A robot arm's cast base is hollow underneath, and its supply cables lie loose in that room. This part closes the room toward the table.

Heights are from the table's surface, positions from the base's centre.
- The underside of the base has a round recess, 194 mm across and 3 mm deep.
- In it, four bosses end 3 mm above the table. Each has an M3 thread, 8 mm deep, on a 176 mm circle at 45°, 135°, 225° and 315°.
- The lowest cables lie about 4 mm above the table.
- Nothing may touch the table, or the base will rock on its bolts.
- It bears only the weight of the cables, and must come off for service.
- Dry indoor use; 100 a year.

The plate has to keep cables off the table within 3 mm of height, screw heads included. A flat disc does that, laser cut from 5052 aluminium sheet with no bends or further machining.

Height settles the thickness. An M3 button head is 1.65 mm high. With 0.8 mm of sheet against the bosses, the heads end 3 − 0.8 − 1.65 = 0.55 mm above the table. A 1.5 mm sheet would push them 0.15 mm below the base. The load is only loose cable, so 0.8 mm is stiff enough between bosses 124 mm apart.

The disc is 190 mm across, which leaves 2 mm all round in the recess, so it drops in without fitting. Four 3.4 mm holes on the 176 mm circle take the screws. Their centres lie 7 mm inside the edge.

The part in CadQuery (millimetres):

```python
"""Bottom plate. z = 0 is its underside, which lies 2.2 mm above the table once fitted; +z points up into the base."""

import cadquery as cq

CLEAR = {2: 2.4, 2.5: 2.9, 3: 3.4, 4: 4.5, 5: 5.5}
FLOOR_D, FLOOR_T, FLOOR_PCD = 190, 0.8, 176  # bottom plate
SUPPORT_ANGLES = (45, 135, 225, 315)

plate = (
    cq.Workplane("XY")
    .circle(FLOOR_D / 2)
    .extrude(FLOOR_T)
    .polarArray(FLOOR_PCD / 2, SUPPORT_ANGLES[0], 360, len(SUPPORT_ANGLES))
    .circle(CLEAR[3] / 2)
    .cutThruAll()
)

result = plate
```
